Two probes hang beside a vertical bar that dips them into cups, and 150 of these parts a year carry both from the bar. From the bar's centre line, front face and lower end, the probes' axes lie 23.25 and 56.75 mm to the left and 20 mm ahead; each sits in a holder whose flat back, 14 mm behind the axis, has two M3 threads, 17 mm apart, 11 mm above the bar's end, and the bar is 10 mm wide with M4 threads in its front face at 8 and 26 mm up. If a probe strikes something, the drive pushes with up to 50 N, and water and buffer splash the part.

Everything meets on one plane in front of the bar, so a flat plate is enough. I laser-cut it from 6 mm aluminium and drill it, with tumbling and anodising against the splashes.

It is 75 mm wide and 34 mm high, flush with the bar's right side and reaching just past the far holder's outer screw. If the far probe strikes something, 50 N x 56.75 mm gives 2.8 N m. Standing on edge, the plate has a section modulus of about 1,150 mm³, or 900 mm³ at the bar's screw holes, and sees under 4 MPa in bending.

The bar's two M4 screws, 18 mm apart, take that moment as about 160 N each, and being two they also stop the plate from turning. Four 3.4 mm holes take the holders' screws from behind. With 8.5 mm on either side of each probe's axis, the screws pass beside the probe's 12 mm shaft.

The model, in CadQuery:

```python
"""Probe plate. Its origin is the lower left corner of its front face, and y runs back: the bar's centre line is at x = 70, its front face at y = 6 and its lower end at z = 0."""

import cadquery as cq

SIDES = (-1, 1)
CLEAR = {3: 3.4, 4: 4.5, 5: 5.5, 6: 6.6, 8: 9}
RACK_PITCH_X = 33.5
PROBE_GAP = RACK_PITCH_X
BAR_X = -163
BAR_W = 10
BAR_Z0 = 362
HEAD_X = -203
PROBE_X = [HEAD_X + s * PROBE_GAP / 2 for s in SIDES]
PLATE_X0, PLATE_T, PLATE_H = -233, 6, 34
HOLDER_SCREW_X, HOLDER_SCREW_Z = 8.5, 373

PLATE_SCREWS = [(BAR_X - PLATE_X0, PLATE_H / 2 + s * 9) for s in SIDES]
HOLDER_SCREWS = [
    (x + s * HOLDER_SCREW_X - PLATE_X0, HOLDER_SCREW_Z - BAR_Z0) for x in PROBE_X for s in SIDES
]

plate = (
    cq.Workplane("XZ")
    .rect(BAR_X + BAR_W / 2 - PLATE_X0, PLATE_H, centered=False)
    .extrude(-PLATE_T)
    .edges("|Y")
    .fillet(2)
    .pushPoints(PLATE_SCREWS)
    .hole(CLEAR[4])
    .pushPoints(HOLDER_SCREWS)
    .hole(CLEAR[3])
)

result = plate
```
